- One of four legs of a spraying drone; this one also carries the spray boom.
- Datum: the leg's upper end, distances along the leg, which leans 14.5 degrees.
- Socket at the top: 25.1 mm bore, from 0 to 53, with an M4 cross bolt at 35.
- Boom bracket: 25.3 mm bore, from 294 to 403, with an M3 cross bolt at 389.
- Foot: 25.3 mm bore, from 466.5 to 510.5, with an M3 cross bolt at 488.5. Both M3 bolts are square to the M4 one.
- Landing on two legs: 152 N upward and 76 N sideways at 528.
- A knock on the boom's tip: 171 N across the leg at 314.
- Outdoors, wet. 120 a year.

The bores set the outside at 25 mm; the wall follows from the loads. I take both at the socket's mouth, 53 mm down, where the leg is bent most. A landing gives about 53 N m. The knock on the boom gives less: 171 N x 261 mm = 45 N m, even if the foot gives no help.

A 25 x 1 mm tube has a section modulus of 435 mm³, so the landing makes 122 MPa and the knock 103 MPa. 6061-T6 stands about 240 MPa, so 1 mm is enough and keeps the leg light.

The leg is plain drawn tube, sawn to 510.5 mm, drilled in a jig and anodised. Drawn tube strays by up to 0.15 mm and the socket has only 0.1 mm of play, so a thick one would stick by 0.05 mm. Before anodising, the upper 53 mm must pass through a 25.05 mm ring; a tube that doesn't is polished down there until it does. The cross holes go through both walls: 4.5 mm for the M4 bolt in the socket, 3.4 mm for the two M3 bolts. All three lie inside the sleeves that they fasten, so none weakens a free length of the tube.

The part in OpenSCAD (millimetres):

```openscad
// Side leg, along x. Its upper end, the brief's datum, lies at x = 9.

$fn = 96;

ARM_Z = 594;  // axis of the root tubes above the floor
M3_HOLE = 3.4;
M4_HOLE = 4.5;
PLATE_T = 2.5;
PLATE_GAP = 50;
BAY = PLATE_GAP / 2;
DECK_PLATE = BAY + PLATE_T;
WALL = 1.5;
LEG_D = 25;
LEG_WALL = 1;
LEG_SPLAY = 14.5;
LEG_TOP = ARM_Z - DECK_PLATE - WALL;
SOCKET_STOP = 9;
SOCKET_BOLT = 44;
LEG_END_Z = 62;
FOOT_SOCKET = 44;
BRACKET_SCREW_Z = 180;
eps = 0.1;

// How far down a leg the height z lies.
function down_leg(z) = (LEG_TOP - z) / cos(LEG_SPLAY);

FOOT_PIN = down_leg(LEG_END_Z) - FOOT_SOCKET / 2;

// A sawn tube along x.
module tube(d, wall, start, end) {
    translate([start, 0, 0])
        rotate([0, 90, 0])
            difference() {
                cylinder(d = d, h = end - start);
                translate([0, 0, -eps])
                    cylinder(d = d - 2 * wall, h = end - start + 2 * eps);
            }
}

// A hole along z through both walls.
module cross_hole(d) {
    cylinder(d = d, h = LEG_D + 2 * eps, center = true);
}

module leg_tube(pins) {
    difference() {
        tube(LEG_D, LEG_WALL, SOCKET_STOP, down_leg(LEG_END_Z));
        translate([SOCKET_BOLT, 0, 0])
            rotate([90, 0, 0])
                cross_hole(M4_HOLE);
        for (x = pins)
            translate([x, 0, 0])
                cross_hole(M3_HOLE);
    }
}

leg_tube([FOOT_PIN, down_leg(BRACKET_SCREW_Z)]);
```
